Two drives in a toy each need a clutch half that lets go before a child's grip breaks the gears, 300,000 a year, greased. A nylon wheel, free on the shaft, is pressed up against our part by a spring, with 6.7 N in the stronger drive, where it should slip at about 34 mN m; it can sink 1 mm, and its face can be shaped to suit ours between radii of 2.4 and 4.3 mm. From that face upward, the shaft stays round for 0.1 mm, 4.6 mm across, and ends in a D-shaped key of 4.5 mm diameter, with its flat 1.77 mm from the axis, its top at 2.6 mm and a pilot for a 2.2 mm screw, and our part must also steady the shaft in a housing hole of 7.35 mm that runs from 5.7 to 7.3 mm.

One piece has to be clutch, key and bearing, and acetal does all three without a bush. Six ridges on its lower face, 0.8 mm high with 45° flanks, ride out of the wheel's grooves as the wheel sinks, with 0.2 mm to spare.

They lie between radii of 2.7 and 4 mm. At the mean of 3.35 mm the flanks alone hold 6.7 × 3.35 = 22 mN m; with a friction of 0.2 this grows by half, to about 34 mN m. A trial must confirm it, since grease changes the friction.

A D-shaped pocket takes the shaft's key, and the screw clamps through a floor 1.1 mm thick. The pocket's mouth is round, 4.8 mm across and 0.2 mm deep. With a D shape right from the face, our part would strike the shaft's round shoulder by 0.1 mm beside the flat, and the screw could pull it askew. The screw's head sinks in a well, so the outside above it can be a plain journal, 7.2 mm across, with 0.15 mm of play in the housing. The gate is on the rim of the wider part below, away from both ridges and journal.

The model, in build123d:

```python
"""Clutch dog. z runs up the shaft, and the wheel's face lies at z = 91 (DOG_Z)."""

import math
from build123d import *

DRAFT = 0.7
SMALL_CLEAR = 2.5


def polar(r, angle, start=(0, 0)):
    return (start[0] + r * math.cos(math.radians(angle)), start[1] + r * math.sin(math.radians(angle)))


WAIST_FLOOR, WAIST_LID = 87.2, 96.7


def shape(points):
    """A polygon; a third number rounds that corner."""
    with BuildSketch() as s:
        Polygon(*[p[:2] for p in points], align=None)
        for p in points:
            if len(p) > 2 and p[2]:
                fillet(s.vertices().sort_by_distance((p[0], p[1], 0))[0], p[2])
    return s.sketch


def curved(*runs):
    """An outline from runs of points, each joined to the next by a line: three points are an arc, five are two arcs."""
    with BuildSketch() as s:
        with BuildLine():
            for run, after in zip(runs, runs[1:] + runs[:1]):
                for k in range(0, len(run) - 2, 2):
                    ThreePointArc(*run[k:k + 3])
                Line(run[-1], after[0])
        make_face()
    return s.sketch


def pad(sketch, z0, z1, on=Plane.XY, draft=DRAFT, mode=Mode.ADD):
    """Extrudes the sketch from z0 to z1, narrowing by the draft."""
    return extrude(on.offset(z0) * sketch, amount=abs(z1 - z0), dir=on.z_dir * math.copysign(1, z1 - z0), taper=draft, mode=mode)


def pocket(sketch, z0, z1, on=Plane.XY, draft=DRAFT):
    return pad(sketch, z0, z1, on, draft, Mode.SUBTRACT)


def turned(profile, on=Plane.XY, mode=Mode.ADD, arc=360):
    """Revolves a profile (r, z) about the plane's z axis."""
    return revolve(on * Plane.XZ.location * shape(profile), Axis(on.origin, on.z_dir), arc, mode=mode)


def posts(d, z0, z1, spots=((0, 0),), on=Plane.XY, draft=DRAFT, mode=Mode.ADD):
    """Round posts, d across at z0, narrowing by the draft toward z1."""
    h = abs(z1 - z0)
    planes = [Plane(on.from_local_coords((x, y, z0)), on.x_dir, on.z_dir * math.copysign(1, z1 - z0)) for x, y in spots]
    add([Solid.make_cone(d / 2, d / 2 - h * math.tan(math.radians(draft)), h, p) if draft else Solid.make_cylinder(d / 2, h, p) for p in planes], mode=mode)


def holes(d, z0, z1, spots=((0, 0),), on=Plane.XY, draft=0):
    posts(d, z0, z1, spots, on, draft, Mode.SUBTRACT)


def radial(azimuth, z=0):
    """The plane whose z runs out along the azimuth, with x along the tangent and y up."""
    return Plane((0, 0, z), x_dir=(*polar(1, azimuth + 90), 0), z_dir=(*polar(1, azimuth), 0))


GEAR_T = 2.5
CLUTCH_Z = WAIST_FLOOR + 1.3
STEM_D = 4.6
DOG_Z, DOG_D = CLUTCH_Z + GEAR_T, 7.2


def stem_section(play):
    return curved([polar(STEM_D / 2 + play, a) for a in (38, 180, 322)])


def clutch_teeth(mode):
    """Six ridges, which ride out of the wheel's grooves when the drive is held or twisted by force."""
    for a in range(0, 360, 60):
        pad(shape([(-0.85, 0.05), (0, -0.8), (0.85, 0.05)]), 2.7 if mode == Mode.ADD else 2, 4 if mode == Mode.ADD else 4.3, radial(a, DOG_Z), 0, mode)


with BuildPart() as p:
    turned([(0, DOG_Z), (4.2, DOG_Z), (4.15, WAIST_LID - 0.2), (DOG_D / 2, WAIST_LID - 0.2), (DOG_D / 2, WAIST_LID + 1.3), (DOG_D / 2 - 0.3, WAIST_LID + 1.6), (2.5, WAIST_LID + 1.6), (2.4, DOG_Z + 3.7), (0, DOG_Z + 3.7)])
    clutch_teeth(Mode.ADD)
    pocket(stem_section(0), DOG_Z, DOG_Z + 2.6, draft=0)
    holes(STEM_D + 0.2, DOG_Z, DOG_Z + 0.2)  # round mouth, clear of the shaft's shoulder
    holes(SMALL_CLEAR, DOG_Z, WAIST_LID)

result = p.part
```
